Under a floor robot, two pads meet the sprung contacts of its dock. Design one pad; 100,000 are needed a year. Datum: the chassis underside above the pad's middle, y forward, z up, mm.

- Contact: a strip 10 wide along y, pressing up with about 1 N. The robot may stand 2 off to either side and must still touch over the full width.
- Current: 0.6 A at 19 V.
- Chassis: a plastic floor 3 thick, with a slot 1.7 × 14.6 through it at y = −8.5.
- Ahead of the pad is a recess, 14.6 wide, y 7.7 to 19.7, with its roof at z = 4 and a boss for a 2.9 tapping screw at y = 14.5. The head is 2.4 high and must not touch the dock.
- A lead 1.3 thick is soldered on inside, above the floor. Just behind the slot stands the battery bay's plastic wall, its face at y = −9.5 and higher than the pad reaches.
- Wet mopping, grit, and rubbing at each docking.

A bent strip can be contact, bracket and solder tag at once, so no joint lies in the current's path except the lead's.

I stamp it from 0.5 mm brass, which conducts, solders and takes tight bends. Nickel plating guards it against damp and rubbing. The strip is 14 mm wide: the contact's 10 plus 2 on each side.

The face is 18 mm long over its bends and lies flat against the underside, so the chassis backs it against the contact's push. Its bent ends have inner radii of 0.5 mm, and they let the contact slide on and off.

The rear leg goes up through the slot and stands 7.5 mm above the inner floor. The bay's wall is only 0.5 mm behind it, and an iron would melt that. So the lead is soldered on before the pad is fitted: its bared end lies on the front of the leg's tip, and the lead points up and goes through the slot first. Beside the leg the slot leaves 1.2 mm for the joint. The lead's plug is put on afterwards. The front end steps up into the recess and forms a foot with a 3.2 mm hole. There the screw's head stays about 1.6 mm above the contact face.

The part in CadQuery (millimetres):

```python
"""Charging pad. Its face lies on the chassis. The long leg reaches inside for the lead; the foot is screwed into a recess.

Here x points forward, as y does in the brief, and z = 0 is the contact face, 0.5 below the chassis underside.
"""

import cadquery as cq

CLEAR = 3.2
PAD_Y = 119
PAD_WIDTH = 14
PAD_LENGTH = 18
PAD_SHEET = 0.5
PAD_FACE = 11.5
PAD_SEAT = 15.5
PAD_SCREW_Y = 133.5

PAD_BEND = 0.5
PAD_OUTER = PAD_BEND + PAD_SHEET
PAD_LEG = 10
PAD_FLAT = PAD_LENGTH - 2 * PAD_OUTER
PAD_RISE = PAD_SEAT - PAD_FACE - 2 * PAD_BEND - PAD_SHEET
PAD_FOOT = 9

contact = (
    cq.Workplane("XZ")
    .moveTo(-PAD_LENGTH / 2, PAD_LEG + PAD_OUTER)
    # the face toward the chassis, from the leg to the foot
    .vLine(-PAD_LEG)
    .tangentArcPoint((PAD_OUTER, -PAD_OUTER))
    .hLine(PAD_FLAT)
    .tangentArcPoint((PAD_OUTER, PAD_OUTER))
    .vLine(PAD_RISE)
    .tangentArcPoint((PAD_BEND, PAD_BEND))
    .hLine(PAD_FOOT)
    # and back along the other face
    .vLine(PAD_SHEET)
    .hLine(-PAD_FOOT)
    .tangentArcPoint((-PAD_OUTER, -PAD_OUTER))
    .vLine(-PAD_RISE)
    .tangentArcPoint((-PAD_BEND, -PAD_BEND))
    .hLine(-PAD_FLAT)
    .tangentArcPoint((-PAD_BEND, PAD_BEND))
    .vLine(PAD_LEG)
    .close()
    .extrude(PAD_WIDTH / 2, both=True)
)

screw_hole = (
    cq.Workplane("XY", origin=(PAD_SCREW_Y - PAD_Y, 0, 1))
    .circle(CLEAR / 2)
    .extrude(19)
)

result = contact.cut(screw_hole)
```
